Air leaves a robot vacuum's dust bin through a filter in its rear door and goes straight through the wall of the bin's bay to the fan. We need the seal between door and wall.

On the door's side there is a flat face: the filter's frame, 139 × 47 mm with a border 3 mm wide, inside the door's rim of 143 × 51 mm. The bay's wall is flat too, parallel to it, and about 3 mm away when the bin is home. The air's opening in the wall is 64 mm wide and 11 mm high, well inside the rim's ends, with its sill 2.5 mm above the rim's lower edge. The wall ends 1.5 mm below the rim's upper edge. Two ribs at the bay's front hold the bin back against the seal.

The fan pulls 2000 Pa. The bin goes in and out from above, so the seal slides down the wall each time and must not make the bin hard to lift. It sees fine dust. One goes into each robot, 200,000 a year.

Soft foam suits a joint that is opened daily and only has to hold 2000 Pa. It is a flat frame, so it is die cut from sheet. It is glued to the filter's frame, or the wall would drag it off.

The frame's outside is 143 × 51 mm, flush with the door's rim. Its opening is 133 × 41 mm, as large as the filter's own, so it covers none of the filter's paper. That leaves a band 5 mm wide, which covers both the filter's border and the rim, and closes the joint between them as well.

On the wall, 3.5 mm of the band bear at the top and 2.5 mm under the air's opening, which is enough for 2000 Pa. The band's other 2.5 mm cover the foot of that opening and leave 64 × 8.5 mm, or 544 mm². The air comes to it through the 3 mm gap, from above and from both sides, by (64 + 2 × 8.5) × 3 = 243 mm², so the gap remains the narrower place.

The foam is 4 mm thick and is squeezed to about 3, a quarter of its thickness. That takes up moulding errors of a few tenths and still slides. The suction helps: 2000 Pa on the frame's opening of 133 × 41 mm pulls the door towards the wall with about 11 N. Corners are rounded, 4 mm outside and 2 inside.

The part in build123d (millimetres):

```python
"""Bin seal, lying flat: x runs across the robot, y is the height above the floor, and z runs from the bay's wall to the door."""

from build123d import *

WALL = 2
DRAFT = 0.6
SHALLOW = 3  # walls no deeper than this go without draft
BIN_SEAL_T = 4
FILTER_Y = 69.5
FILTER_Z = (25.5, 72.5)


def oblong(x0, x1, y0, y1, r=0):
    with BuildSketch() as sketch:
        with Locations(((x0 + x1) / 2, (y0 + y1) / 2)):
            Rectangle(abs(x1 - x0), abs(y1 - y0))
        if r:
            fillet(sketch.vertices(), r)
    return sketch.sketch


def pad(sketches, start, end, draft=DRAFT, plane=Plane.XY, mode=Mode.ADD):
    """Extrudes sketches from one level to another; a deep one narrows on its way by the draft."""
    way = plane.z_dir * (end - start)
    faces = [f for s in (sketches if isinstance(sketches, list) else [sketches]) for f in (plane.offset(start) * s).faces()]
    faces = [f if f.normal_at().dot(way) > 0 else -f for f in faces]
    return extrude(faces, way.length, taper=draft if way.length > SHALLOW + 0.01 else 0, mode=mode)


def filter_outline(grow):
    return oblong(-FILTER_Y - grow, FILTER_Y + grow, FILTER_Z[0] - grow, FILTER_Z[1] + grow, 2 + max(grow, 0))


with BuildPart() as seal:
    pad(filter_outline(WALL) - filter_outline(-3), 0, BIN_SEAL_T, 0)

result = seal.part
```
